- Output gear and axle of a robot's drive wheel. It takes torque from the last pinion and carries the wheel.
- Heights are from the motor's mounting face, positive toward the gears; the wheel is on the negative side.
- Pinion: acetal, module 0.8, 12 teeth, shift +0.3, 21.6 mm away, teeth from 8.2 to 12.35 mm. Ratio 3.5.
- Bearings: a bronze bush with an 8 mm bore from -6.4 to 1.6, and a 7.1 mm hole in the lid from 12.6 to 14.2.
- Wheel hub: a six-sided socket, 6.6 mm across flats at its mouth, from -7 to -14.2. Behind it is a 2.5 mm web with a 3.2 mm hole.
- Loads: 17 N on the wheel at -10.5; 0.16 N m rated and 0.5 N m peak; 85 rpm.
- The bush is pressed into the case from the wheel's side, then the gears enter from the lid's side; the wheel goes on last and must come off for service.
- 400,000 a year, two per robot.

Gear, journals and wheel drive are one moulding, so no joint has to carry the 0.5 N m between them. Nylon suits the acetal pinion and runs in the bronze bush.

The gear has 42 teeth, 3.5 mm wide. The shaft tapers from 7.86 to 7.69 mm through the 8 mm bush, and a collar stops it 0.15 mm from the bush's end. A 6.9 mm stub runs in the lid.

The hexagon is 6.45 mm across flats at its root. Its corners lie inside the shaft's diameter, so it passes the bush at assembly. At its 6.3 mm end, peak torque gives 16 x 500 / (3.14 x 6.3³) = 10 MPa of shear, which nylon carries easily.

A solid shaft would sink and bend as it cools, so a tapered 4.2 mm core hollows it from the lid's end. From the other end a 2.3 mm hole takes a thread-forming screw that holds the hub.

The model, in CadQuery:

```python
"""Axle gear."""

import math
import cadquery as cq

THIN = 1.6
DRAFT = 0.6
BOSS_DRAFT = 1
PILOT = 2.3
LEAD_IN = 0.4
WHEEL_STAGES = [(0.5, 12, 50), (0.6, 12, 46), (0.8, 12, 42)]  # 55.9 : 1
LAYERS = [(2.2, 4.7), (5.2, 8.2), (8.7, 12.2)]  # the wheels' faces above the motor's
CASE_DEPTH = 12.6


def pilot(d, z0, z1):
    """Cored holes for thread-forming screws, entered at z0."""
    return cq.Workplane("XY", origin=(0, 0, z0)).circle(d / 2).extrude(z1 - z0, taper=0.8)


def spin(profile):
    """Revolves a profile of (radius, height) about the upright through the origin."""
    return cq.Workplane("XZ").polyline(profile).close().revolve(360, (0, 0, 0), (0, 1, 0))


def tooth_shift(teeth, mate):
    return 0.3 if teeth < 17 else -0.3 if mate < 17 else 0


def tip_radius(module, teeth, mate):
    return module * (teeth / 2 + 1 + tooth_shift(teeth, mate))


def involute(module, teeth, mate, z0, z1):
    """A 20 degree spur gear with 0.16 module of backlash in the pair, its first tooth on +x."""
    shift, pitch, alpha = tooth_shift(teeth, mate), module * teeth / 2, math.radians(20)
    base, tip, root = pitch * math.cos(alpha), tip_radius(module, teeth, mate), pitch - (1.25 - shift) * module

    def inv(a):
        return math.tan(a) - a

    def half(r):
        return (math.pi / 2 + 2 * shift * math.tan(alpha) - 0.08) / teeth + inv(alpha) - inv(math.acos(min(1, base / r)))

    def at(k, side, r):
        angle = 2 * math.pi * k / teeth + side * half(r)
        return r * math.cos(angle), r * math.sin(angle)

    low = max(base, root)
    middle = (low + tip) / 2
    undercut = root < base - 0.02
    foot = root if undercut else low

    outline = cq.Workplane("XY", origin=(0, 0, z0)).moveTo(*at(0, -1, foot))
    for k in range(teeth):
        if k > 0:
            outline = outline.lineTo(*at(k, -1, foot))
        if undercut:
            outline = outline.lineTo(*at(k, -1, low))
        outline = (
            outline.threePointArc(at(k, -1, middle), at(k, -1, tip))
            .lineTo(*at(k, 1, tip))
            .threePointArc(at(k, 1, middle), at(k, 1, low))
        )
        if undercut:
            outline = outline.lineTo(*at(k, 1, root))
    return outline.close().extrude(z1 - z0)


def stub(r, z0, z1):
    """A journal with a chamfered end."""
    return [(0, z0), (r, z0), (r, z1 - LEAD_IN), (r - LEAD_IN, z1), (0, z1)]


AXLE_FLATS = 6.5
AXLE_END = -14.2

low, high = LAYERS[2]
module, pinion_teeth, wheel_teeth = WHEEL_STAGES[2]

wheel = involute(module, wheel_teeth, pinion_teeth, low, high)
axle = spin([(0, -7), (3.76, -7), (3.84, -6.7), (3.93, THIN + 0.15), (4.85, THIN + 0.15), (5, low), (0, low)])
hexagon = (
    cq.Workplane("XY", origin=(0, 0, -7))
    .workplane(invert=True)
    .polygon(6, 2 * (AXLE_FLATS - 0.05) / math.sqrt(3))
    .extrude(-7 - AXLE_END, taper=DRAFT)
)
recess = cq.Workplane("XY", origin=(0, 0, high - 1.2)).circle(13.5).circle(5.5).extrude(1.2)
bore = (
    cq.Workplane("XY", origin=(0, 0, CASE_DEPTH + THIN))
    .workplane(invert=True)
    .circle(4.2 / 2)
    .extrude(CASE_DEPTH + THIN + 5, taper=BOSS_DRAFT)
)

result = (
    wheel.union(axle)
    .union(hexagon)
    .cut(recess)
    .union(spin(stub(3.45, high, CASE_DEPTH + THIN)))
    .cut(bore)
    .cut(pilot(PILOT, AXLE_END, -4))
)
```
